The driven axle of a 170 kg robot has a gearbox in the middle and a housing like this on each side, round the half shaft.
- Datum: the gearbox's side face, outboard positive. The face has a 50 mm centring bore, 5 mm deep.
- Steel plates fit round the part: a flange at 0 to 8 mm, a suspension arm at 36 to 44, and damper lugs at 60 to 65 and 95 to 100.
- The shaft is 25 mm across. Its ball bearing, 20 x 47 x 14 mm, lies at 169 to 183.
- A seal cap closes the end at 185 mm with a 47 mm spigot, 2 mm deep, and four M4 screws on a 56 mm circle.
- A kerb blow, by estimate, puts 7.6 kN on the bearing, square to the shaft.
- Mud, water and salt outside. 120 a year.

The bearing's load bends the housing most at the suspension arm, 132 mm inboard of it. A tube 50 mm outside and 40 inside has a modulus of 7,230 mm³ there, so 7,600 N × 132 mm gives about 139 MPa. S355 carries that and welds well to the plates.

It is turned from thick-walled tube, because the outer end must grow to 65 mm. That leaves 9 mm of wall round the 47 mm seat, enough for four M4 threads. The rest is cut down to 50 mm so that the plates slide on from the inner end.

The inner end projects 4 mm past the flange as a spigot for the gearbox. The bearing's seat also takes the cap's spigot, so one bore lines up both. It is bored to size only after welding, which would pull it out of round.

The part in FreeCAD (millimetres):

```python
"""Axle tube. z runs outboard from the robot's middle, so the gearbox's side face lies at z = 60."""

import math
import FreeCAD as App
import Part
from FreeCAD import Vector

QUARTER = 6.35
PITCH = {3: 0.5, 4: 0.7, 5: 0.8, 6: 1, QUARTER: 1.27, 8: 1.25, 10: 1.5, 12: 1.75, 16: 2}
LEAD_IN = 0.5
CAP_THREAD = 12
WHEEL_BEARING = (20, 47, 14, 28.6)  # 6204-2RS C3: bore, outside, width, inner ring
REDUCER_HALF = 60
AXLE_D = 50
AXLE_END_D = 65
AXLE_END_X = 245
CAP_PCD = 56
CAP_SPIGOT = 2


def tan(degrees):
    return math.tan(math.radians(degrees))


def polar(radius, degrees):
    return radius * math.cos(math.radians(degrees)), radius * math.sin(math.radians(degrees))


def bolt_circle(pcd, angles=(45, 135, 225, 315)):
    return [polar(pcd / 2, a) for a in angles]


def bore(part, d, z0, z1, at, plane):
    """Cuts cylinders square to the plane at height plane, from z0 to z1 above it."""
    return part.cut([Part.makeCylinder(d / 2, z1 - z0, Vector(x, y, plane + z0)) for x, y in at])


def contour(start, *steps, inside=False):
    """Points (r, z) along steps (diameter, up to z), with a lead-in on each outer corner."""
    points, way = [], 1 if inside else -1
    for k, (d, end) in enumerate(steps):
        proud = [d > 0 and (not 0 <= j < len(steps) or way * (steps[j][0] - d) >= 2 * LEAD_IN) for j in (k - 1, k + 1)]
        points += [(d / 2 + way * LEAD_IN, start), (d / 2, start + LEAD_IN)] if proud[0] else [(d / 2, start)]
        points += [(d / 2, end - LEAD_IN), (d / 2 + way * LEAD_IN, end)] if proud[1] else [(d / 2, end)]
        start = end
    return [p for p, q in zip(points, [None, *points]) if p != q]


def turned(outside, inside):
    """A round piece about z; outside and inside are (start, (diameter, up to z), ...)."""
    points = contour(*outside) + contour(*inside, inside=True)[::-1]
    profile = Part.makePolygon([Vector(r, 0, z) for r, z in points + points[:1]])
    return Part.Face(profile).revolve(Vector(0, 0, 0), Vector(0, 0, 1), 360)


def core(thread):
    return round(thread - PITCH[thread] + 0.01, 1)


def drilled(part, d, depth, at, plane):
    """Blind holes into the face that the plane lies on, with the drill's point."""
    part = bore(part, d, -depth, 0, at, plane)
    point = d / 2 / tan(59)
    return part.cut([Part.makeCone(0, d / 2, point, Vector(x, y, plane - depth - point)) for x, y in at])


def tapped(part, d, depth, at, plane):
    part = bore(part, d, -depth, 0, at, plane)
    return drilled(part, core(d), depth + 3 * PITCH[d], at, plane)


CAP_BOLTS = bolt_circle(CAP_PCD)
SEAT_X = AXLE_END_X - CAP_SPIGOT - WHEEL_BEARING[2]
AXLE_TUBE = (REDUCER_HALF - 4, (AXLE_D - 0.05, SEAT_X - 9), (AXLE_END_D, AXLE_END_X)), (REDUCER_HALF - 4, (40, SEAT_X), (WHEEL_BEARING[1], AXLE_END_X))

tube = turned(*AXLE_TUBE)
tube = tapped(tube, 4, CAP_THREAD, CAP_BOLTS, AXLE_END_X)

result = tube
Part.show(result)
```
